- One per robot, 20 a year: a tray under the front that carries control and spray units.
- Datum (mm): x from the centreline, y rearward from the nose's corners, z up from the rails' top.
- Beam: rear face y = 296, underside z = −89; M6 threads in that face at z = −71, x = ±250, ±500, ±660.
- Four M5 spacers end at z = −250: x = ±273 and ±513, y = 60.
- Two tank-release knobs, 22 across, hang to z = −272 at x = 425 and −361, y = 189. A hand must reach them from below.
- To carry, 5 kg in all: control box 230 × 190 with sockets in its rear wall, charger 130 × 70, two pumps 52 × 120, two 50 mm dampers, two filters with screw-off bowls, two motor drives 80 × 44, a compass on an M12 stalk below, four M14 hose outlets.
- Jolts of 3 g, rain, dust, herbicide.
- It comes off with its units once they are unplugged.

I fold the tray from one 1.9 mm sheet of 5052-H32, which takes an inside radius equal to its thickness. It is laser cut first, so all the holes cost no extra set-up.

The floor lies against the spacers at z = −250. The rear wall passes behind the beam, and six tabs, 40 mm wide, rise up the beam's rear face to the M6 threads. With four screws into the spacers, ten screws share (5 + 3.5) × 3 × 9.81 = 250 N, pan included. The side walls end 1 mm under the beam, and a 22 mm lip stiffens the front edge.

Two windows of 170 × 120 mm, centred at x = ±393, give a hand room round the knobs, although both sit 32 mm off-centre, toward +x. A third, 117 × 36 mm in the rear wall, leaves the control box's rear sockets open, so their leads unplug from outside.

The filters screw to the outside of the side walls, where their bowls can be undone by hand. The drives go outside the rear wall, inboard of the hose outlets.

The part in build123d (millimetres):

```python
"""Belly pan. Every lead and hose between it and the frame unplugs: at its walls from outside, or from above, once the robot's solar panels are off."""

import math
from build123d import *

SIDES = {"right": -1, "left": 1}
DECK_FRONT = 20
FRONT_LEG_Y = 270
RAIL = (25.4, 38.1, 2.4)  # front beam
BEAM = (101.6, 50.8, 3.175)  # the two beams that carry the legs
RAIL_BOTTOM = -RAIL[1]
BEAM_BOTTOM = RAIL_BOTTOM - BEAM[1]
BEAM_AHEAD = 25  # a beam's middle lies this far ahead of its legs
MAIN_BEAM_Y = FRONT_LEG_Y - BEAM_AHEAD
MAIN_BEAM_REAR = MAIN_BEAM_Y + BEAM[0] / 2
BEAM_CABLE_X = 320
TANK_X = 393
TANK_BOTTOM = -194
POCKET_REAR = 200
LATCH_BOLT = 20
LATCH_PLAY = 1.5
LATCH_AT = (32, POCKET_REAR - LATCH_PLAY - LATCH_BOLT / 2)
LATCH_WINDOW = (170, 120)
CRADLE_T = 1.9
HANGER_X, HANGER_Y, HANGER_LENGTH = 120, 60, 54
PAN_T, PAN_HALF, PAN_LIP, PAN_TAB = 1.9, 690, 22, 40
FLOOR = TANK_BOTTOM - CRADLE_T - HANGER_LENGTH
PAN_SCREW_XS, PAN_SCREW_Z = (-660, -500, -250, 250, 500, 660), BEAM_BOTTOM + 18
BOX_AT = (92, 198)
BOX_FEET = [(x, y) for x in (-88, 88) for y in (-78, 78)]
SOCKET_XS = [25 * (k - 3.5) for k in range(8)]
SOCKET_Z = 70
REAR_SOCKETS = (3, 4)
SUPPLY_X = 68
SOCKET_WINDOW = 18  # half the height of their opening in the pan
CHARGER, CHARGER_AT = (130, 70, 42), (-135, 150)
DRIVE, WHEEL_DRIVE_Z = (80, 44, 24), -200  # outside the rear wall
PUMP, PUMP_AT = (52, 120, 56), (630, 135)
FILTER = (44, 26, 44)
FILTER_Y = 62
FILTER_Z = -130
FILTER_HOSE_Y = 116
DAMPER, DAMPER_AT = (50, 72), (620, 235)
COMPASS_AT = (-39, 101)
GROMMET_HOLE, UNION_THREAD, HOSE_OUT_XS, HOSE_OUT_Z = 16, 14, (625, 660), -130
CLEAR = {3: 3.4, 4: 4.5, 5: 5.5, 6: 6.6, 8: 9, 10: 11, 12: 12.5}


def both(spots):
    """Spots and their mirror images across the robot."""
    return [(side * x, *rest) for side in SIDES.values() for x, *rest in spots]


def foot_spots(size):
    """Where screws enter the underside of a bought unit."""
    if len(size) == 2:
        return [(-size[0] / 4, 0), (size[0] / 4, 0)]
    x, y = size[0] / 2 - 10, size[1] / 2 - 10
    return [(u, v) for u in (-x, x) for v in (-y, y)] if min(size[:2]) > 100 else [(-x, 0), (x, 0)] if x > y else [(0, -y), (0, y)]


def moved(spots, by):
    return [(x + by[0], y + by[1]) for x, y in spots]


def unit_screws(units):
    return [spot for size, places in units.values() for at in places for spot in moved(foot_spots(size), at)]


HANGERS = both([(TANK_X + k * HANGER_X, HANGER_Y) for k in (-1, 1)])
PAN_UNITS = {"Charger": (CHARGER, [CHARGER_AT]), "Pump": (PUMP, both([PUMP_AT])), "Damper": (DAMPER, both([DAMPER_AT]))}
PAN_UNIT_SCREWS = unit_screws(PAN_UNITS) + moved(BOX_FEET, BOX_AT)
UNIONS = both([(x, HOSE_OUT_Z) for x in HOSE_OUT_XS])


def outline(corners, windows=(), holes=()):
    """A flat shape from corners (x, y) or (x, y, radius), less windows of the same form and round holes (x, y, diameter)."""
    shapes = []
    for ring in (corners, *windows):
        with BuildSketch() as shape:
            Polygon(*[corner[:2] for corner in ring], align=None)
            for x, y, radius in (corner for corner in ring if len(corner) == 3):
                fillet(shape.vertices().sort_by_distance((x, y, 0))[0], radius)
        shapes.append(shape.sketch)
    with BuildSketch() as flat:
        add(shapes[0])
        for window in shapes[1:]:
            add(window, mode=Mode.SUBTRACT)
        for x, y, d in holes:
            with Locations((x, y)):
                Circle(d / 2, mode=Mode.SUBTRACT)
    return flat.sketch


def rectangle(x0, y0, x1, y1, *radius):
    return [(x0, y0, *radius), (x1, y0, *radius), (x1, y1, *radius), (x0, y1, *radius)]


def sized(spots, d):
    return [(x, y, d) for x, y in spots]


def sheet(shape, thickness, plane=Plane.XY):
    """Adds a flat face of sheet, its underside on the plane."""
    extrude(plane.location * shape, thickness, dir=plane.z_dir)
    return plane


def flange(parent, start, end, angle, shape, thickness, radius=None):
    """Bends a flange off the edge from start to end of a sheet's face, which lies to the edge's right; a positive angle folds up.
    The flange's shape has x along the edge and y outward from the end of the bend."""
    radius = radius or thickness
    a, b = (parent.from_local_coords((*p, 0)) for p in (start, end))
    edge = Plane(a, x_dir=b - a, z_dir=parent.z_dir)
    axis = Axis(a + edge.z_dir * (thickness + radius if angle > 0 else -radius), edge.x_dir * math.copysign(1, angle))
    revolve(Face(Wire.make_polygon([a, b, b + edge.z_dir * thickness, a + edge.z_dir * thickness])), axis, abs(angle))
    origin = axis.position + (a - axis.position).rotate(Axis((0, 0, 0), axis.direction), abs(angle))
    return sheet(shape, thickness, Plane(origin, x_dir=edge.x_dir, z_dir=edge.z_dir.rotate(Axis((0, 0, 0), axis.direction), abs(angle))))


t, z = PAN_T, FLOOR - PAN_T
half, front, rear, height = PAN_HALF - 2 * t, DECK_FRONT + 2 * t + 1, MAIN_BEAM_REAR - t, BEAM_BOTTOM - FLOOR - t - 1
with BuildPart() as pan:
    holes = sized(PAN_UNIT_SCREWS + HANGERS, CLEAR[5]) + [(*COMPASS_AT, CLEAR[12])]
    (u, v), y = (side / 2 for side in LATCH_WINDOW), LATCH_AT[1]
    floor = sheet(outline(rectangle(-half, front, half, rear), [rectangle(x - u, y - v, x + u, y + v, 20) for x, in both([(TANK_X,)])], holes), t, Plane.XY.offset(z))
    for k in (-1, 1):
        ys = [(FILTER_Y + u, CLEAR[5]) for u, _ in foot_spots(FILTER)] + [(FILTER_HOSE_Y, GROMMET_HOLE)]
        holes = [(y - front - 1 if k < 0 else rear - 1 - y, FILTER_Z - FLOOR - t, d) for y, d in ys]
        flange(floor, *[(k * half, front + 1), (k * half, rear - 1)][::-k], 90, outline(rectangle(0, 0, rear - front - 2, height), holes=holes), t)
    span = half - 1
    tabs = [corner for x in reversed(PAN_SCREW_XS) for corner in ((span + x + PAN_TAB / 2, height), (span + x + PAN_TAB / 2, height + 32, 6), (span + x - PAN_TAB / 2, height + 32, 6), (span + x - PAN_TAB / 2, height))]
    holes = [(span + x, PAN_SCREW_Z - FLOOR - t, CLEAR[6]) for x in PAN_SCREW_XS] + [(span + x, z - FLOOR - t, UNION_THREAD + 0.5) for x, z in UNIONS]
    holes += [(span + x, WHEEL_DRIVE_Z - FLOOR - t, CLEAR[5]) for x, _ in both(moved(foot_spots(DRIVE), (BEAM_CABLE_X, 0)))]
    first, last = (span + BOX_AT[0] + x for x in (SOCKET_XS[REAR_SOCKETS[0]], SUPPLY_X))
    window = rectangle(first - SOCKET_WINDOW, SOCKET_Z - t - SOCKET_WINDOW, last + SOCKET_WINDOW, SOCKET_Z - t + SOCKET_WINDOW, 8)
    flange(floor, (-span, rear), (span, rear), 90, outline([(0, 0), (2 * span, 0), (2 * span, height), *tabs, (0, height)], [window], holes), t)
    flange(floor, (span, front), (-span, front), 90, outline(rectangle(0, 0, 2 * span, PAN_LIP)), t)

result = pan.part
```
